Coolant mist must stay out of the joint between a motor's housing and the 41 mm square terminal block on top of it. Taking the block's centre as datum, four M3 screws pass at the corners of a 29.4 mm square, and the block stands on four bare metal feet in its extreme corners, beyond a 49 mm square turned by 45°, which hold it 0.8 mm off the housing elsewhere. Inside, the block is hollow over a 36 mm square apart from a boss round each screw; leads rise there through an oblong bush centred 12.3 mm toward the rear, whose 22 × 12 mm lip needs holding down, and an earth terminal 8 mm across, centred 13.4 mm to one side of the block's centre, needs bare metal under it. Yearly need: 6,000.

With the gap fixed at 0.8 mm by the feet, a 1 mm sheet is squeezed by a fifth however hard the screws are tightened. NBR stands the coolant's oil, and a flat outline needs only a steel-rule die.

The corners are cut off 0.6 mm clear of the feet, to keep rubber from under them, where it would spoil the earth contact. The gasket can shift 0.1 mm on the screws and the block, in its 3.4 mm holes, 0.2 mm the other way, and the die may be out by some 0.25 mm, 0.55 mm in all, so with corners only 0.15 mm clear a foot could land on rubber. About 1.5 mm of rubber still lies outside each screw hole.

The window is a cross, 35 mm from side to side. Its sides leave a band 3 mm wide under the block's walls, and its four inner corners leave 3 mm round the 3.2 mm screw holes, under the bosses. The middle stays open for the leads and the earth terminal. But the terminal's rim, 17.4 mm from the centre, is only 0.1 mm short of the window's side, so a gasket shifted 0.1 mm and cut 0.25 mm out can lap it by 0.25 mm. The terminal must therefore be screwed down before the gasket is laid, so that no rubber gets under it; a lap on top lies in the block's hollow, clear of the walls, which start 18 mm out. Toward the rear the band overlaps the edge of the bush's lip and keeps it in its recess.

CAD program (build123d, mm):

```python
"""Block gasket."""

import math
from build123d import *

GASKET_T = 1
BLOCK_W = 41
BLOCK_ROOM = 36
FEET_APART, FEET_PLAY = 49, 1.2  # four bare feet at its corners stop the gasket's squeeze and earth the block
SHELL_HOLES = 29.4
SHELL_HOLE = 3.2


def polar(r, degrees):
    return r * math.cos(math.radians(degrees)), r * math.sin(math.radians(degrees))


def turned(point, degrees):
    return polar(math.hypot(*point), math.degrees(math.atan2(point[1], point[0])) + degrees)


def rounded_outline(corners):
    """A sketch of (x, y) or (x, y, corner radius) points."""
    with BuildSketch() as outline:
        Polygon(*[c[:2] for c in corners], align=None)
        for r in {c[2] for c in corners if len(c) > 2}:
            fillet([v for v in outline.vertices() if any(c[2:] == (r,) and math.dist(c[:2], (v.X, v.Y)) < 1e-4 for c in corners)], r)
    return outline.sketch


def block_gasket_corners():
    """A square with its corners cut away for the block's feet."""
    side = (FEET_APART - FEET_PLAY) / math.sqrt(2) - BLOCK_W / 2
    return [(*turned((BLOCK_W / 2, y), 90 * k), 1.5) for k in range(4) for y in (-side, side)]


def block_gasket_window():
    far, near = BLOCK_ROOM / 2 - 0.5, SHELL_HOLES / 2 - SHELL_HOLE / 2 - 3
    return [(*turned(point, 90 * k), 1.5) for k in range(4) for point in ((far, near), (near, near), (near, far))]


with BuildPart() as gasket:
    with BuildSketch():
        add(rounded_outline(block_gasket_corners()))
        add(rounded_outline(block_gasket_window()), mode=Mode.SUBTRACT)
        with GridLocations(SHELL_HOLES, SHELL_HOLES, 2, 2):
            Circle(SHELL_HOLE / 2, mode=Mode.SUBTRACT)
    extrude(amount=GASKET_T)

result = gasket.part
```
